This piece joins a planetary gearbox to its servo motor and carries the rear bearing of the planet carrier. z = 0 is the joint with the ring gear, positive toward the motor; angles run counter-clockwise from the right, seen from the motor.

- Ring gear: 67.5 mm bore, 7.5 mm deep; M5 threads, 8 mm deep, on a 40.5 mm radius at 30°, 120°, 210° and 300°; a 5 mm dowel standing 4 mm out at radius 39.25 mm, 270°.
- Carrier: its 58 mm plate turns up to z = -1. Its 47 mm bearing, 9 mm wide, starts at z = 0.5, needs 0.8 mm of float and brings 2.4 kN radially.
- Motor: face at z = 16, pilot 70.04 mm and 3 mm high, four M6 screws on a 90 mm circle at 45°, reaching in 12 mm. Its shaft, up to 20 mm thick, passes through.

Bearing and motor must centre on the ring within 0.025 mm. Both joints must keep grease in and splashes out. Stay inside a 92 mm square. Yearly need: 5,000.

Everything that must be concentric is round, so I turn it from both sides out of sawn 6061 square bar. The bearing's 2.4 kN over 47 × 9 mm is under 6 MPa, easy for aluminium, and no casting die is needed.

A 67.51 mm spigot, 5 mm long, enters the ring 0.01 mm tight. Its groove, 2 mm wide and 1.2 deep, holds an O-ring. Inside, a 61 mm bore clears the carrier's plate. The bearing seat ends at z = 10.3, which gives the 0.8 mm of float, and a 43 mm throat stops the bearing there.

On the motor side the 70 mm bore is 1.2 mm deeper than the pilot, so the pilot presses a 1.5 mm O-ring on the ledge. The M5 heads sink 6.5 mm into counterbores and lie below the motor's face. The dowel hole is 5.1 mm, loose on purpose: the spigot centres, the dowel only sets the angle.

CAD program (CadQuery, mm):

```python
"""Adapter."""

from math import radians, tan
import cadquery as cq

X_ADAPTER = 54
X_MOTOR = 70
CENTRING_GRIP = 0.01  # H6/k6 in the ring's ground bores, and tighter when warm
LEAD = 0.5  # lead-in chamfer
EDGE = 0.3
CLEARANCE = {2: 2.4, 2.5: 2.7, 3: 3.4, 4: 4.5, 5: 5.5, 6: 6.6}
DRILL_POINT = 140
CARRIER_BEARING = (30, 47, 9)
X_CARRIER_BEARING, CARRIER_FLOAT = 54.5, 0.8
CORD_ROOM = 1.2
CORD_GROOVE_W = 2
BOX = 90
BOX_CORNER_D = 120
CENTRING_D, CENTRING_H, CENTRING_BORE = 67.5, 5, 61
CENTRING_GROOVE_Z = 1.5  # from the joint face to the O-ring's groove
RING_SCREW_R = 39.25
ADAPTER_SCREW_R, ADAPTER_SCREW_START = 40.5, 30
M5_BORE_D = 9
ADAPTER_GRIP = 9.5
DOWEL_AT = (0, -RING_SCREW_R)
DOWEL_DEPTH = 6
DOWEL_HOLE_D = 5.1  # loose: the spigot centres the adapter, and the dowel only clocks it
MOTOR_PILOT_D, MOTOR_PILOT_H = 70, 3  # 80 mm servo face: 70 pilot, four M6 on a 90 circle
MOTOR_CIRCLE = 90
ADAPTER_L = X_MOTOR - X_ADAPTER
ADAPTER_SEAT = X_CARRIER_BEARING + CARRIER_BEARING[2] + CARRIER_FLOAT - X_ADAPTER  # the rear carrier bearing floats
ADAPTER_THROAT_D = 43
ADAPTER_LEDGE = ADAPTER_L - MOTOR_PILOT_H - CORD_ROOM  # the motor's pilot presses an O-ring on it
ADAPTER_GROOVE_Z = -CENTRING_GROOVE_Z - CORD_GROOVE_W

# half sections as (radius, z), with their chamfers
SPIGOT_R = (CENTRING_D + CENTRING_GRIP) / 2
ADAPTER_OUT = [
    (SPIGOT_R - LEAD, -CENTRING_H),
    (SPIGOT_R, -CENTRING_H + LEAD),
    (SPIGOT_R, 0),
    (BOX_CORNER_D / 2 - EDGE, 0),
    (BOX_CORNER_D / 2, EDGE),
    (BOX_CORNER_D / 2, ADAPTER_L - LEAD),
    (BOX_CORNER_D / 2 - LEAD, ADAPTER_L),
]
ADAPTER_BORE = [
    (CENTRING_BORE / 2 + EDGE, -CENTRING_H),
    (CENTRING_BORE / 2, -CENTRING_H + EDGE),
    (CENTRING_BORE / 2, 0.5),
    (CARRIER_BEARING[1] / 2 + LEAD, 0.5),
    (CARRIER_BEARING[1] / 2, 0.5 + LEAD),
    (CARRIER_BEARING[1] / 2, ADAPTER_SEAT),
    (ADAPTER_THROAT_D / 2, ADAPTER_SEAT),
    (ADAPTER_THROAT_D / 2, ADAPTER_LEDGE),
    (MOTOR_PILOT_D / 2, ADAPTER_LEDGE),
    (MOTOR_PILOT_D / 2, ADAPTER_L - LEAD),
    (MOTOR_PILOT_D / 2 + LEAD, ADAPTER_L),
]


def point_length(d):
    return d / 2 / tan(radians(DRILL_POINT / 2))


def blind(d, depth):
    """A drilled hole from z = 0 up."""
    return (
        cq.Workplane("XZ")
        .polyline([(0, 0), (d / 2, 0), (d / 2, depth), (0, depth + point_length(d))])
        .close()
        .revolve(360, (0, 0), (0, 1))
    )


bar = (
    cq.Workplane("XY", origin=(0, 0, ADAPTER_L))
    .box(BOX, BOX, 30, centered=(True, True, False))
    .translate((0, 0, -30))
    .edges(">Z")
    .chamfer(LEAD)
)
groove = (
    cq.Workplane("XY", origin=(0, 0, ADAPTER_GROOVE_Z))
    .circle((CENTRING_D + 1) / 2)
    .circle(CENTRING_D / 2 - CORD_ROOM)
    .extrude(CORD_GROOVE_W)
)

adapter = (
    cq.Workplane("XZ")
    .polyline(ADAPTER_OUT + ADAPTER_BORE[::-1])
    .close()
    .revolve(360, (0, 0), (0, 1))
    .cut(groove)
    .intersect(bar)
)
adapter = (
    adapter.faces(">Z")
    .workplane(origin=(0, 0, ADAPTER_L))
    .polarArray(ADAPTER_SCREW_R, ADAPTER_SCREW_START, 360, 4)
    .cboreHole(CLEARANCE[5], M5_BORE_D, ADAPTER_L - ADAPTER_GRIP)
    .polarArray(MOTOR_CIRCLE / 2, 45, 360, 4)
    .hole(6)
)
adapter = adapter.cut(blind(DOWEL_HOLE_D, DOWEL_DEPTH).translate((*DOWEL_AT, 0)))

result = adapter
```
